This hood closes the space under a robot's lidar and shades a telephoto camera. Datum: x = 0 on the middle line, y negative forward, z from the ground.

- Lidar: axis at y -276. Its base is 84 mm across from z 698 to 713 and 90 mm above that; its window begins at z 714 and must stay free. A foam ring, 5 mm thick and 8 mm high, is stuck round the base from z 702.
- Camera: looks forward at z 633, lens tip at y -322. The lens is 14 mm across, on a 22 mm barrel that ends at y -320. Keep rain and low sun off it.
- A metal bracket inside is 90 mm wide between y -289 and -255.
- The hood is glued over a neck with half-widths of about 50 mm at its front, y -326, and 61 mm at its rear, y -214.65, before its corners are rounded by 39 mm in front and 25 mm behind. Its upper edge climbs from about z 584 in front through z 659 at y -270 to z 677 at the rear. Below lies an apron that falls forward at 21 degrees, at about z 549 at y -323.

Water must not enter round the lidar. Only hands load it. 100 a year, one a robot.

Sealing the lidar without hiding its window settles the top. The hood ends at z 714, exactly where the window begins. A collar of 91.2 mm bore hangs 14 mm down inside. It leaves 3.6 mm for the 5 mm foam, a squeeze of 28 per cent, and 0.6 mm round the lidar. A 1.2 mm chamfer at its lower edge leads the foam in.

Between z 690 and 714 the plan changes from a rounded wedge to a circle round the lidar. With that and the camera's hood on one piece, powder printing in PA12 is the simple way at 100 a year. Walls are 2.5 mm, the collar's 2 mm.

The camera looks through a 15 mm hole. A frame of 39 x 39 mm stands 44.5 mm ahead of it and flares from 17 x 19 to 28 x 28 mm, so it keeps steep rain off the lens and leaves 8 degrees of view free each way. Low sun sets its reach and its small mouth. The mouth's upper edge lies 14 mm above the axis and 48 mm ahead of the lens tip, so sun above 24 degrees misses the whole lens. With a frame of 52 x 82 mm that ends at y -346, that edge lies 35.5 mm above the axis and only 24 mm ahead of the tip, and sun from ahead reaches the middle of the lens until it stands 56 degrees high. Sun below 24 degrees from straight ahead can still touch the lens; below 8 degrees it stands in the view itself, where no frame can stop it.

The lower edge climbs from front to rear and is bevelled, so the hood meets the neck in a clean line. It laps over the neck for gluing.

The model, in FreeCAD:

```python
"""Lidar hood."""

import FreeCAD as App
import Part
from FreeCAD import Vector
import math

COVER = 2.5
LIDAR_Y = -276
LIDAR_D = 90
LIDAR_Z = 698
HOOD_TOP = 714
HOOD_CHIN = 690
HEM_Z = 668
HEM_BEVEL = (6, 1.5)
TELE_Z = 633
LIDAR_GAP = 0.6
LIDAR_SEAL_Z = (4, 12)
TURRET_Y, TURRET_HALF = (-338, -212), (52, 64)
BEZEL_W, BEZEL_H, BEZEL_Y, THROAT_Y = 39, 39, -370, -325.5  # hood of the telephoto camera; sun above 24 degrees misses the lens


def at_x(x):
    """Sketch plane with y across and z up."""
    return lambda u, v: Vector(x, u, v)


def at_y(y):
    """Sketch plane with x across and z up."""
    return lambda u, v: Vector(u, y, v)


def at_z(z):
    return lambda u, v: Vector(u, v, z)


def outline(plane, *corners):
    """A closed shape through corners (u, v) or (u, v, radius)."""
    points = [plane(*c[:2]) for c in corners]
    starts, arcs, ends = [], [], []
    for i, c in enumerate(corners):
        p = points[i]
        if len(c) == 2:
            starts.append(p)
            arcs.append(None)
            ends.append(p)
            continue
        a = (points[i - 1] - p).normalize()
        b = (points[(i + 1) % len(points)] - p).normalize()
        half = a.getAngle(b) / 2
        reach = c[2] / math.tan(half)
        middle = p + (a + b).normalize() * (c[2] / math.sin(half) - c[2])
        starts.append(p + a * reach)
        ends.append(p + b * reach)
        arcs.append(Part.Arc(starts[-1], middle, ends[-1]).toShape())
    edges = []
    for i, arc in enumerate(arcs):
        edges.append(Part.LineSegment(ends[i - 1], starts[i]).toShape())
        if arc:
            edges.append(arc)
    return Part.Wire(edges)


def both_sides(*corners):
    """Corners of one half, followed by their mirror images."""
    return (*corners, *[(-c[0], *c[1:]) for c in corners[::-1]])


def rounded(y, width, height, radius):
    """Rounded rectangle around the telephoto camera's axis."""
    return outline(at_y(y), *both_sides((width / 2, TELE_Z - height / 2, radius), (width / 2, TELE_Z + height / 2, radius)))


def hood_hem():
    """All that lies above the lidar hood's lower edge, seen from the side."""
    side = outline(at_x(-80), (-370, 563), (-323, 571, 22), (-293, 634, 60), (-238, HEM_Z, 40), (-190, HEM_Z), (-190, 730), (-370, 730))
    return Part.Face(side).extrude(Vector(160, 0, 0))


def hood_plan(z, inset, share):
    """Part of the way from the rounded wedge below to the round crown at the lidar."""
    (chin, rear), (narrow, wide), crown = TURRET_Y, TURRET_HALF, LIDAR_D / 2 + 4
    mix = lambda a, b: a + (b - a) * share
    return outline(at_z(z), *both_sides(
        (mix(narrow, crown) - inset, mix(chin, LIDAR_Y - crown) + inset, mix(42, crown - 1) - inset),
        (mix(wide, crown) - inset, mix(rear, LIDAR_Y + crown) - inset, mix(28, crown - 1) - inset)))


def hood_hull(inset=0.0):
    lower = Part.Face(hood_plan(550, inset, 0)).extrude(Vector(0, 0, HOOD_CHIN - 550))
    upper = Part.makeLoft([hood_plan(HOOD_CHIN, inset, 0), hood_plan(HOOD_TOP - inset, inset, 1)], True)
    return lower.fuse(upper).removeSplitter()


def middle_of(edge):
    return edge.valueAt((edge.FirstParameter + edge.LastParameter) / 2)


mouth, collar = (BEZEL_W - 11, BEZEL_H - 11), HOOD_TOP - LIDAR_Z - LIDAR_SEAL_Z[0] + 2
hull = hood_hull()
hood = hull.cut(hood_hull(COVER)).common(hood_hem()).removeSplitter()

# bevel along the outside of the hem: the long leg runs up the wall
skin = hull.Shells[0]
hem = [e for e in hood.Edges
       if all(v.Z < HEM_Z + 1 for v in e.Vertexes)
       and skin.distToShape(Part.Vertex(middle_of(e)))[0] < 0.1]
# makeChamfer lays its first length on the first face of the edge
face = hood.ancestorsOfType(hem[0], Part.Face)[0]
on_wall = abs(face.normalAt(*face.Surface.parameter(middle_of(hem[0]))).z) < 0.01
first, second = HEM_BEVEL if on_wall else HEM_BEVEL[::-1]
hood = hood.makeChamfer(first, second, hem)

# collar around the lidar
base = Vector(0, LIDAR_Y, HOOD_TOP - collar)
bore = LIDAR_D / 2 + LIDAR_GAP
hood = hood.fuse(Part.makeCylinder(bore + 2, collar, base)).removeSplitter()
hood = hood.cut(Part.makeCylinder(bore, collar, base)).removeSplitter()
rims = [e for e in hood.Edges if isinstance(e.Curve, Part.Circle) and abs(e.Curve.Radius - bore) < 0.01]
hood = hood.makeChamfer(1.2, [min(rims, key=lambda e: e.CenterOfMass.z)])

# the camera's hood
bezel = Part.Face(rounded(THROAT_Y + COVER, BEZEL_W, BEZEL_H, 14)).extrude(Vector(0, BEZEL_Y - THROAT_Y - COVER, 0))
bezel = bezel.makeFillet(2.5, [e for e in bezel.Edges if all(abs(v.Y - BEZEL_Y) < 0.01 for v in e.Vertexes)])
hood = hood.fuse(bezel).removeSplitter()
hood = hood.cut(Part.makeLoft([rounded(BEZEL_Y, *mouth, 9), rounded(THROAT_Y, 17, 19, 8)], True))
hood = hood.cut(Part.makeCylinder(7.5, 5, Vector(0, THROAT_Y, TELE_Z), Vector(0, 1, 0)))

result = hood.removeSplitter()
Part.show(result)
```
